One of these on each side of a 1.92 kg portable instrument holds the ring for its neck strap.

Datum: midway between two M3 threads, on the faces of the bosses that hold them; "out" is away from the instrument.
- Threads 21 mm apart, level, in bosses 7.4 mm across that stand 3.7 mm off the wall.
- Ring: D-shaped, of 1.6 mm wire, 11.2 mm wide inside. It must swing freely and never come off.
- Load: 30 N upward through the ring.
- Room: a rubber guard leaves 31 mm along and 4.8 mm above the datum. Below it is open.
- Rain and sweat.
- 6,000 a year.

Rain, sweat and a bent eye point to stainless 304 sheet. It is 0.8 thick, laser-cut flat and then bent, with inside radii of one thickness.

The saddle is 29 x 8 with two 3.2 holes. Its middle stands 1.4 further out than its ends. That makes room for the tongue, which hangs from the middle, loops round the ring's bar and comes back up behind itself. The gap where it closes is 0.4, so 1.6 wire can't slip out. The ring has to be sprung open to fit it.

The tongue is 8.6 wide and passes inside the ring. Pulled upward, the bar presses on the top of the eye, at worst 2.6 out from the hanging leg. Bending there is 30 × 2.6 / (8.6 × 0.8² / 6) = 85 MPa, about two fifths of the yield stress.

The model, in CadQuery:

```python
"""Strap bracket. x along the housing, y up, z out from its bosses."""

import math
import cadquery as cq

STRAP_PITCH = 21
STRAP_T = 0.8
STRAP_L = 29
STRAP_H = 8
TONGUE_W = 8.6
SADDLE = [(-STRAP_L / 2, 0.4), (-7.2, 0.4), (-5.8, 1.8), (5.8, 1.8), (7.2, 0.4), (STRAP_L / 2, 0.4)]  # middle of the sheet: along, out
TONGUE = [(1.8, 0), (1.8, -8), (5.6, -8), (5.6, -13), (0.6, -13), (0.6, -5)]  # out, up; its end shuts the eye to 0.4


def left_side(line, t, r):
    """The left face of the sheet, as points and whether a bend leads to them."""
    points = [cq.Vector(*p) for p in line]
    ways = [(b - a).normalized() for a, b in zip(points, points[1:])]
    offsets = [cq.Vector(0, 0, 1).cross(way) * (t / 2) for way in ways]
    side = [(points[0] + offsets[0], False)]
    for i, corner in enumerate(points[1:-1]):
        setback = r * math.tan(ways[i].getAngle(ways[i + 1]) / 2)
        side.append((corner - ways[i] * setback + offsets[i], False))
        side.append((corner + ways[i + 1] * setback + offsets[i + 1], True))
    return [*side, (points[-1] + offsets[-1], False)]


def band(plane, line, t, inside=1):
    """The section of bent sheet round its middle line; the inside radius is so many thicknesses."""
    r = (inside + 0.5) * t
    (start, _), *rest = left_side(line, t, r) + left_side(line[::-1], t, r)
    section = cq.Workplane(plane).moveTo(start.x, start.y)
    for p, bent in rest:
        if bent:
            section = section.tangentArcPoint((p.x, p.y), relative=False)
        else:
            section = section.lineTo(p.x, p.y)
    return section.close()


saddle = band("XZ", SADDLE, STRAP_T).extrude(STRAP_H / 2, both=True)
blank = (
    cq.Workplane("XY")
    .box(STRAP_L, STRAP_H, 3, centered=(True, True, False))
    .edges("|Z")
    .fillet(2)
)
tongue = band("YZ", [(y, z) for z, y in TONGUE], STRAP_T).extrude(TONGUE_W / 2, both=True)
holes = cq.Workplane("XY").rarray(STRAP_PITCH, 1, 2, 1).circle(3.2 / 2).extrude(3)

bracket = saddle.intersect(blank).union(tongue).cut(holes)

result = bracket
```
